The battery of a driverless carrier sits in a steel tray that is pulled out through the side wall by hand. The tray slides on two of these parts. Heights are from the top of the floor plate, and x is from the vehicle's middle, with the opening toward −x.

- Battery and tray weigh about 50 kg. Pushed home, the tray lies from x = −470 to 290.
- Its underside must run 5 to 9 mm high: above the opening's lower edge at 5 mm, and below hold-down lips.
- The wall's inner face is at x = −497. The tray comes in over the opening's edge and must not catch.
- The floor has M5 threads at x = ±250 for this part, and an M6 thread at x = −450 for a screw that locks the tray.
- Dry, without grease. 200 a year.

Steel sliding on steel without grease would scrape and stick, so the runner is acetal. At a friction of about 0.2, 50 kg takes some 100 N to pull, which one person can manage.

A 6 mm sheet puts the tray 1 mm above the edge of the opening. A square end would then stop the incoming tray, so the outer 20 mm slopes from 6 mm down to 2. The tray leaves the edge at 5 mm, meets the slope and rides up.

The strip is 40 mm wide and 786 mm long. It starts 1 mm inside the wall and ends where the tray ends, so the tray is carried along its whole length. It is laser-cut, and the slope is milled afterwards. The two M5 holes are countersunk to keep the screw heads out of the tray's way. A 6.6 mm hole lets the tray's M6 screw through to the floor.

The model, in CadQuery:

```python
"""Runner. Its ramp takes the tray over from the edge of the wall's opening."""

import cadquery as cq

SKIN = 3
PLATE = 6
HALF_W = 500
INNER_W = HALF_W - SKIN
RUNNER_SCREW_X = (-250, 250)
TRAY_END = 290
TRAY_SCREW_X = -450
RUNNER_W, RUNNER_X, RAMP_L, RAMP_H = 40, 1 - INNER_W, 20, 4
CLEAR = {3: 3.4, 4: 4.5, 5: 5.5, 6: 6.6, 8: 9, 10: 11, 12: 13.5}


def countersinks(body, places, d):
    """Holes for ISO 10642 screws."""
    return body.pushPoints(places).cskHole(CLEAR[d], 2 * 1.12 * d, 90)


ramp = (
    cq.Workplane("XZ")
    .polyline([(RUNNER_X, PLATE - RAMP_H), (RUNNER_X + RAMP_L, PLATE), (RUNNER_X, PLATE)])
    .close()
    .extrude(RUNNER_W, both=True)
)

part = (
    cq.Workplane("XY", origin=((RUNNER_X + TRAY_END) / 2, 0, 0))
    .box(TRAY_END - RUNNER_X, RUNNER_W, PLATE, centered=(True, True, False))
    .edges("|Z")
    .fillet(5)
    .cut(ramp)
)
part = countersinks(
    part.faces(">Z").workplane(origin=(0, 0, PLATE)), [(x, 0) for x in RUNNER_SCREW_X], 5
)
part = part.pushPoints([(TRAY_SCREW_X, 0)]).hole(CLEAR[6])

result = part
```
